To make a combat robot's upper jaw look like a snake's head, and to turn blows aside, the jaw's flat steel blade needs a flank on its left. The blade is 5 mm thick. From the jaw's pivot with the mouth open, its back runs through points 22 mm ahead and 20.5 up, 62 ahead and 23 up, and 134 ahead and 14 up.

The flank has to stand clear of a link's screw head, which sticks out 11 mm from the middle at 47 ahead and 34 below. It must also miss the post that carries the pivot: the post's front edge is 15 mm ahead of the pivot and 20 mm either side of the middle, and the jaw turns 36° down past it. Only one is needed each year, so tooling is out of the question.

A doubly curved cheek would need a press tool or long hand work. A sheet rolled one way only, set at a slant, looks nearly as full, so I laser-cut 1.5 mm mild steel and roll it to a 550 mm radius along the jaw. Mild steel rolls easily and welds to the blade.

The flank leans out 33 degrees from upright. Its lower rim, 60 mm down the slope, then stands 33 mm out from the blade, well past the link's screw head.

A rolled sheet that meets a flat blade at a slant touches it along a curve. The top edge is cut to that curve: 74 mm ahead of the crest the roll falls away 5.0 mm, so the edge is set down 5.0 / tan 33° = 7.7 mm. The seam is then close enough to weld all along.

The piece runs from 136 to 22 mm ahead of the pivot, and its rear edge slopes so that it passes the post as the jaw shuts. The rim is drawn in smooth arcs.

The model, in CadQuery:

```python
"""Upper left shell.

The origin is on the inner face at the crest of the top edge, 62 mm ahead of the jaw's pivot and 20 up.
x points ahead, y down the slope and z out of the jaw; in UPPER_SHELL, ahead is minus.
"""

from math import radians, sqrt, tan
import cadquery as cq

LEFT = -1
SHELL_T = 1.5
UPPER_SHELL = dict(way=-1, flare=33, radius=550, ends=(-74, 40), rim=((-74, 13), (-56, 23), (-38, 36), (-6, 59), (18, 60), (40, 22)))


def shell_outline(shell, side):
    """A flank seen square to its crest; its keel is where the rolled sheet meets the blade."""
    radius, (tip, root), hand = shell["radius"], shell["ends"], -side * shell["way"]
    keel = [(x, (radius - sqrt(radius**2 - x**2)) / tan(radians(shell["flare"]))) for x in (root, 0, tip)]
    keel, rim = ([(hand * x, y) for x, y in points] for points in (keel, shell["rim"]))
    return (
        cq.Workplane("XY", origin=(0, 0, -20))
        .moveTo(*keel[0])
        .threePointArc(keel[1], keel[2])
        .lineTo(*rim[0])
        .threePointArc(rim[1], rim[2])
        .threePointArc(rim[3], rim[4])
        .lineTo(*rim[5])
        .close()
    )


shell = UPPER_SHELL
side = LEFT

radius = shell["radius"]
piece = (
    cq.Workplane("XZ", origin=(0, 100, -radius))
    .circle(radius + SHELL_T)
    .circle(radius)
    .extrude(200)
    .intersect(shell_outline(shell, side).extrude(40))
)

result = piece
```
